- Slides along a fire nozzle to change its jet from straight (forward) to wide spray (30 mm back).
- Datum: the nozzle's rear face, on its axis. Positions are for the sleeve forward.
- It rides on two fixed PTFE rings, 89.95 mm across, at 184 to 190 and 221 to 227, with an O-ring between them. They must stay covered over the whole stroke.
- The nozzle's mouth is at 236; a fixed 76 mm baffle ends at 246.
- An actuator pulls with 500 N through an eye with an M6 screw, at 218. The eye's foot is 74 mm from the axis, its rod 85 mm. The screw reaches 12 mm below the foot.
- The actuator's fixed housing ends at 174 and comes within 71.5 mm of the axis.
- A foam collar, bore 132 mm, starts at 255. Three M6 set screws hold it at 261.5. Its air slots open at 271.
- Water, grit. 60 a year.

The guide rings fix the bore's length. With a 30 mm stroke, it must begin before 184 and run past 227 + 30 = 257, so it is 90 mm wide from 180 to 258. From there it flares to 120 mm at 268. Drawn back, the flare lies behind the baffle's face and lets the water spread.

The pull acts 85 mm off the axis, with guides 43 mm apart over their ends. The sleeve would jam at a friction of 43 / (2 x 85) = 0.25, about three times that of PTFE.

Outside, the rear tapers from 112 to 138 mm, and the full 148 mm begins only at 207. Drawn back, that step stops at 177, just clear of the actuator's housing. A blind M6 hole, 16 deep, takes the eye. At the front, a 131.9 mm spigot centres the foam collar; a groove catches its set screws, and the end stops short of the air slots.

Everything but the M6 hole is round, so it is turned from 6061-T6. Anodising resists grit.

CAD program (CadQuery, mm):

```python
"""Pattern sleeve."""

import cadquery as cq

CLEAR = {3: 3.4, 4: 4.5, 5: 5.5, 6: 6.6, 8: 9, 10: 11, 12: 13.5, 16: 18}  # screw holes
LEAD_IN = 1
NOZZLE_D = 90
SLEEVE_Z, SLEEVE_D, SLEEVE_SPIGOT = (180, 207, 255, 268), 148, 132
ACTUATOR_EYE_Z = 218


def half_section(*corners):
    """What is revolved about Z, through (diameter, z) corners; a third number chamfers that corner."""
    spots, points = [cq.Vector(c[0] / 2, c[1], 0) for c in corners], []
    for k, (corner, spot) in enumerate(zip(corners, spots)):
        beside = (spots[k - 1], spots[(k + 1) % len(spots)])
        points += [spot + (p - spot).normalized() * corner[2] for p in beside] if len(corner) == 3 else [spot]
    return cq.Workplane("XZ").polyline([(p.x, p.y) for p in points]).close()


def groove(d, root, z, width):
    return [(d, z), (root, z), (root, z + width), (d, z + width)]


start, step, shoulder, end = SLEEVE_Z
sleeve = half_section(
    (NOZZLE_D, start, 1.5),
    (112, start),
    (138, step - 9),
    (138, step),
    (SLEEVE_D, step, 2),
    (SLEEVE_D, shoulder, LEAD_IN),
    (SLEEVE_SPIGOT - 0.1, shoulder),
    *groove(SLEEVE_SPIGOT - 0.1, SLEEVE_SPIGOT - 2, (shoulder + end - CLEAR[6]) / 2, CLEAR[6]),
    (SLEEVE_SPIGOT - 0.1, end, LEAD_IN),
    (120, end),
    (NOZZLE_D, end - 10),
).revolve(360, (0, 0, 0), (0, 1, 0))

eye = cq.Workplane("YZ", origin=(SLEEVE_D / 2, 0, ACTUATOR_EYE_Z)).circle(6 / 2).extrude(-16)

result = sleeve.cut(eye)
```
